A flywheel throws 127 mm balls along a curved track of 156 mm radius about its axis. The upper track is a hood that moves; this fixed guide leads the ball on to it. From the axis, rearward and up: the ball comes straight up along a wall that ends at 158.5/-39.5; a turning ring that carries the whole thrower lies below -37.5; two plates, 137 mm apart inside, have M4 holes at 172/-30.5 and 172/-14.5 and need tying together. The hood's lower edge rises as far as 18 degrees above horizontal. A 13 mm slot in its middle lets the guide reach past that edge, and the slot's end comes down to 22.5 degrees. Motors begin at radius 186 mm. The squeezed ball presses outward with 100 N at 15 degrees. One a year.

The ball must never meet a gap, wherever the hood stands. So a finger 12 mm wide runs up in the hood's slot to 22 degrees. That is 4 degrees past the hood's highest lower edge and still half a degree short of the slot's end.

The finger's face follows the 156 mm circle down to about 7 degrees and goes on straight from there. It starts 3 mm behind the wall's line, so the ball cannot catch on it.

A foot across the full 137 mm ties the plates together, with two heat-set M4 inserts in each end. It sits 1 mm above the ring.

The 100 N bends the finger most where it leaves the foot: 5.1 N m on a section of 12 x 21 mm gives 6 MPa. Toward the tip it thins to 8 mm.

It is printed in PETG on its side, with supports under the finger. The layers then run along the finger, and bending does not pull them apart.

The part in FreeCAD (millimetres):

```python
"""Ball guide. x runs rearward, y up and z across; the flywheel's axis, from which the brief measures, lies at x 112, y 299.5."""

import math
import FreeCAD as App
import Part
from FreeCAD import Vector

LEFT, RIGHT = -1, 1
SIDES = (LEFT, RIGHT)


def polar(radius, angle, centre=(0, 0)):
    return centre[0] + radius * math.cos(math.radians(angle)), centre[1] + radius * math.sin(math.radians(angle))


def heading(a, b):
    return math.degrees(math.atan2(b[1] - a[1], b[0] - a[0]))


BALL = 127  # the game's ball
SHOT_SQUEEZE = 7
M4_INSERT = (5, 8)
TURRET_Y = 207
RAMP_END = (TURRET_Y + BALL / 2, 238)  # the ball leaves on the turret's axis
RING_Z = 255
RING_T = 7
RING_TOP = RING_Z + RING_T
SHOOTER = 68.5
FLYWHEEL = (112, 299.5)
BAND_D = 72
HOOD_R = BAND_D / 2 + BALL - SHOT_SQUEEZE  # hood and ball guide lie on one circle
GUIDE_W, GUIDE_TIP, GUIDE_END = 12, 8, 22  # its finger runs up to this angle, in a slot of the hood
GUIDE_FOOT, GUIDE_BACK = (RAMP_END[0] + 3, RING_TOP + 1), (291, 292)
GUIDE_SCREWS = [(284, 269), (284, 285)]


def insert_holes(points, half_width, size=M4_INSERT):
    """Holes for heat-set inserts in both side faces."""
    depth = size[1] + 1.5
    return [Part.makeCylinder(size[0] / 2, 2 * depth, Vector(x, y, side * half_width - depth))
            for side in SIDES for x, y in points]


def tangent_angle(point, centre, radius):
    """Where a line from the point meets the circle, going on anticlockwise."""
    return heading(centre, point) + math.degrees(math.acos(radius / math.dist(point, centre)))


start, (back, top), sole = tangent_angle(GUIDE_FOOT, FLYWHEEL, HOOD_R), GUIDE_BACK, GUIDE_FOOT[1]

# the finger
points = [Vector(x, y, -GUIDE_W / 2) for x, y in (
    polar(HOOD_R, GUIDE_END, FLYWHEEL), polar(HOOD_R + GUIDE_TIP, GUIDE_END, FLYWHEEL), polar(HOOD_R + 2 * GUIDE_TIP, GUIDE_END / 2, FLYWHEEL),
    GUIDE_BACK, (back, sole), GUIDE_FOOT, polar(HOOD_R, start, FLYWHEEL))]
middle = Vector(*polar(HOOD_R, (start + GUIDE_END) / 2, FLYWHEEL), -GUIDE_W / 2)
arc = Part.Arc(points[-1], middle, points[0]).toShape()
finger = Part.Face(Part.Wire(Part.makePolygon(points).Edges + [arc])).extrude(Vector(0, 0, GUIDE_W))
upright = [e for e in finger.Edges if e.BoundBox.ZLength > GUIDE_W / 2]
finger = finger.makeFillet(1, sorted(upright, key=lambda e: e.CenterOfMass.y)[-2:])

# the foot ties the shooter plates together
points = [Vector(x, y, -SHOOTER) for x, y in (
    GUIDE_FOOT, (back, sole), GUIDE_BACK, (GUIDE_FOOT[0] - (top - sole) * math.tan(math.radians(start)), top))]
foot = Part.Face(Part.makePolygon(points + points[:1])).extrude(Vector(0, 0, 2 * SHOOTER))

guide = finger.fuse(foot).removeSplitter()
guide = guide.cut(insert_holes(GUIDE_SCREWS, SHOOTER))

result = guide
Part.show(result)
```
